This hollow shaft carries a robot's shoulder load from the gear to the next link, with up to 157 N m of twist or tilt. Heights run toward the link from the gear-side face of its bearing's inner ring, 50 mm in bore and 13 mm wide. At −2.5 mm the gear's 42 mm boss seats, with eight M4 screws on a 33.5 mm circle from 0° and two 4 mm dowels at 22.5° and 202.5°. A 24.98 mm tube enters there up to +0.5 mm. A ring nut M50 × 0.75, from +13 to +23 mm, clamps the bearing; its length is ground to suit that bearing's width, so that its link-side face lies at +23 mm. The link's hub rests on that nut and has a 49.04 mm recess 2.5 mm deep, eight M5 screws on 37 mm from 22.5° and a 4 mm dowel at 180°. A loose 21.8 mm plastic cable liner runs through the middle and must not slip out. 200 a year.

The gear's screw circle is small: 157 N m there is 157 / 0.01675 = 9.4 kN. Eight M4 screws at 7 kN hold about 8.4 kN by friction, so the dowels must help. That calls for steel, and the shaft is turned from 42CrMo4, with the bearing's journal ground to 49.98 mm.

A 56 mm shoulder takes the bearing's inner ring from the gear side, and the M50 thread draws the ring against it. Beyond the thread the end is reduced to 48.98 mm, so the nut passes over it and the hub is centred on it.

The end face lies 0.02 mm short of the hub's recess floor. The hub therefore presses on the nut first and locks it, then seats on the shaft.

The 22 mm bore narrows to 21 mm at the link end, which keeps the liner in.

The model, in CadQuery:

```python
"""Output shaft 25. z points toward the link, and the brief's zero, the gear-side face of the bearing's inner ring, lies at z = 22.5.
The sleeve, or seal sleeve, is the brief's ring nut."""

import cadquery as cq

hub_t, hub_pcd, hub_screw, hub_len = 6, 37, 5, 12  # output hub
dowel_d, dowel_len, dowel_out = 4, 10, 4  # ISO 8734
sleeve_len = 10  # the output seal's sleeve
cup_len = 22  # strain wave set
spline_z = -2
boss_d, boss_t, boss_pcd, boss_n, boss_screw, boss_len = 42, 5, 33.5, 8, 4, 16
clamp_t = 4
roller_bore, roller_w = 50, 13  # output bearing
tube_d, cable_bore = 25, 22  # cable tube
HUB_SCREWS = 8
HUB_TURN = 22.5
DOWEL_TURN = 180
HUB_PILOT = 2.5
FINE = 0.02
EDGE = 0.5
HUB_NIP = 0.02  # the hub presses this far on the seal sleeve, which is ground to suit its bearing, and then seats on the shaft's end
LINER_LIP = 1
CHAMFER = 0.3
PITCHES = {4: 0.7, 5: 0.8}

# places along the axis
boss_z = spline_z + cup_len
roller_z = boss_z + 2.5
roller_top = roller_z + roller_w
hub_z = roller_top + sleeve_len
shaft_top = hub_z + HUB_PILOT - HUB_NIP
thread_top = hub_z - EDGE
pilot = boss_z + 3.5

# radii of the turned piece
tube_r = tube_d / 2
cable_r = cable_bore / 2
lip_r = (cable_bore - LINER_LIP) / 2
boss_r = boss_d / 2
shoulder_r = (roller_bore + 6) / 2
journal_r = (roller_bore - FINE) / 2
shaft_pilot_r = (roller_bore - 1 - FINE) / 2  # the sleeve's thread passes over it


def tap(size, depth):
    """Diameter and depth of the thread, and of the drill that goes deeper."""
    pitch = PITCHES[size]
    return (size, depth), (size - pitch, depth + 3 * pitch)


def press(size, depth):
    """Diameter and depth of a blind hole that a dowel is pressed into, and of its drill."""
    return (size - FINE, depth), (size - 0.2, depth + 1)


def drill(body, steps, pcd, count, z, turn=0, side=1):
    """A circle of holes in the face at z that looks along side."""
    for diameter, depth in steps:
        holes = (
            cq.Workplane("XY", origin=(0, 0, z))
            .polarArray(pcd / 2, turn, 360, count)
            .circle(diameter / 2)
            .extrude(-side * depth)
        )
        body = body.cut(holes)
    return body


shaft = (
    cq.Workplane("XZ")
    .polyline([
        (tube_r, boss_z + CHAMFER),
        (tube_r + CHAMFER, boss_z),
        (boss_r, boss_z),
        (boss_r, boss_z + 0.5),
        (shoulder_r - CHAMFER, boss_z + 0.5),
        (shoulder_r, boss_z + 0.5 + CHAMFER),
        (shoulder_r, roller_z),
        (journal_r, roller_z),
        (journal_r, thread_top - EDGE),
        (shaft_pilot_r, thread_top),
        (shaft_pilot_r, shaft_top - CHAMFER),
        (shaft_pilot_r - CHAMFER, shaft_top),
        (lip_r + EDGE, shaft_top),
        (lip_r, shaft_top - EDGE),
        (lip_r, shaft_top - LINER_LIP),
        (cable_r, shaft_top - LINER_LIP),
        (cable_r, pilot),
        (tube_r, pilot),
    ])
    .close()
    .revolve(360, (0, 0, 0), (0, 1, 0))
)

# hub
shaft = drill(shaft, tap(hub_screw, hub_len - hub_t + 1.5), hub_pcd, HUB_SCREWS, shaft_top, HUB_TURN)
shaft = drill(shaft, press(dowel_d, dowel_len - dowel_out + 1), hub_pcd, 1, shaft_top, DOWEL_TURN)

# flexspline
shaft = drill(shaft, tap(boss_screw, boss_len - boss_t - clamp_t + 1.5), boss_pcd, boss_n, boss_z, side=-1)
shaft = drill(shaft, press(dowel_d, dowel_len - dowel_out + 1), boss_pcd, 2, boss_z, 180 / boss_n, side=-1)

result = shaft
```
